A board manipulator's column turns on a slewing ring, and this part closes the welded pedestal and carries the ring. Positions are from the slew axis.
- The ring's fixed race has a foot of 345 mm outside and 280 inside. Twelve M12 screws on a 316 mm circle, the first at 0°, reach 18 mm below the foot.
- A stop lug on the turning race hangs down through the middle and sweeps a radius of 131 mm.
- Four walls, 10 mm thick, stand below on a square of 440 mm outside.
- Two M12 x 1 sensors point up at x = ±19.9, y = -189.
- Two 40 mm posts are welded below at x = -165, y = ±30.
- Load: 5.7 kN down and 2.8 kN m of tilting.
- The ring needs a flat, centred seat although the pedestal is welded. 60 a year.

The ring decides this plate. I cut it from 20 mm S235 by laser, as a 440 mm square that ends flush with the walls and welds to them. Welding pulls it out of flat, so the seat and its threads are machined afterwards. The seat is 345.1 mm wide and 1 mm deep, which centres the race and leaves 19 mm of plate for screws that reach 18. The worst screw sees about 4 x 2,800 / (12 x 0.316) = 3.0 kN, little for an M12.

The window is 270 mm across. It clears the sweeping lug by 4 mm and still lies inside the race's 280, so the whole foot is supported. The two sensors screw straight into the plate. Nothing on the machine but these and the ring is screwed to it, so it has no other holes.

CAD program (CadQuery, mm):

```python
"""Pedestal top."""

import math
import cadquery as cq

SWITCH_D = 12


def both(size, middle=0):
    return (middle - size, middle + size)


def ring(diameter, count, start=0, middle=(0, 0)):
    turns = [math.radians(start + 360 * k / count) for k in range(count)]
    return [(middle[0] + diameter / 2 * math.cos(a), middle[1] + diameter / 2 * math.sin(a)) for a in turns]


SLEW_MIDDLE = 270
BASE_T = 20
PEDESTAL = 440
RING_PILOT = 345
RING_SEAT = 1
RING_BOLT_CIRCLE = 316
OUTER_BOLTS = ring(RING_BOLT_CIRCLE, 12)
TOP_WINDOW = 270
SLEW_SWITCH_R, SLEW_SWITCH_OFF = 190, 6  # one for each direction, so many degrees from the middle of the dead sector
SLEW_SWITCHES = [ring(2 * SLEW_SWITCH_R, 1, a)[0] for a in both(SLEW_SWITCH_OFF, SLEW_MIDDLE)]


top = (
    cq.Workplane("XY")
    .rect(PEDESTAL, PEDESTAL)
    .circle(TOP_WINDOW / 2)
    .extrude(BASE_T)
)
seat = cq.Workplane("XY", origin=(0, 0, BASE_T)).circle((RING_PILOT + 0.1) / 2).extrude(-RING_SEAT)
bolts = cq.Workplane("XY").pushPoints(OUTER_BOLTS).circle(12 / 2).extrude(BASE_T)
switches = cq.Workplane("XY").pushPoints(SLEW_SWITCHES).circle(SWITCH_D / 2).extrude(BASE_T)

result = top.cut(seat).cut(bolts).cut(switches)
```
